Design the main member of the bracket that carries a lifting seat for patients of up to 100 kg. Datum: the seat arm's pivot axis, with y forward and z up.

The arm is 30 mm wide and turns through 90° about the pivot. Its corner sweeps a radius of 22 mm. Two 4 mm cheeks, 32 mm apart, hold the pivot pin and are joined to your piece's sides.

At the front, a vertical plate has its rear face at y 320, from z −8 to 145. Nuts stand on that face at x ±29. A level strut, 32 mm square and centred at z 17, runs back from the plate and is joined to your piece from below.

At worst the pivot is pulled with 5.4 kN, backward and 18° downward; the direction changes by about 3° as the seat rises. We build 200 a year.

The pull hardly changes direction, so the beam should lie along it. I slope it at 19° from the pivot up to the plate, where its centre arrives at z = 320 × tan 19° = 110. The load is then nearly pure tension: 5,400 N over about 340 mm² gives 16 MPa. Mild steel is ample.

A 32 × 32 × 3 tube fits between the cheeks with no packing, and passes between the nuts at ±29 mm. Its rear end is cut square, 24 mm from the pivot, which leaves 2 mm to the arm's sweeping corner.

The front end is sawn at 19° so that it meets the upright plate all round and can be welded without a gap. Along its centre line the beam runs from 24 to 338 mm. There are no holes: everything joins its outside.

CAD program (CadQuery, mm):

```python
"""Seat beam. Lies along its own y, from the pivot."""

from math import cos, radians, tan
import cadquery as cq

CORNER = 3  # outside corner radius of the tubes
RAIL = (32, 32, 3)
RAIL_FRONT = 375

PIVOT_Y = 15
BACK_PLATE = (80, 8, -8, 145)  # wide, thick, low, high
BEAM_FRONT = RAIL_FRONT - RAIL[0] - BACK_PLATE[1] - PIVOT_Y
BEAM_SLOPE, BEAM_START = 19, 24

wide, high, wall = RAIL
end = BEAM_FRONT / cos(radians(BEAM_SLOPE))
lean = high / 2 * tan(radians(BEAM_SLOPE))

bore = cq.Workplane("XZ").rect(wide - 2 * wall, high - 2 * wall).extrude(-2 * end)
beam = (
    cq.Workplane("YZ")
    .polyline(
        [
            (BEAM_START, -high / 2),
            (end - lean, -high / 2),
            (end + lean, high / 2),
            (BEAM_START, high / 2),
        ]
    )
    .close()
    .extrude(wide / 2, both=True)
    .edges("|Y")
    .fillet(CORNER)
    .cut(bore)
)

result = beam
```
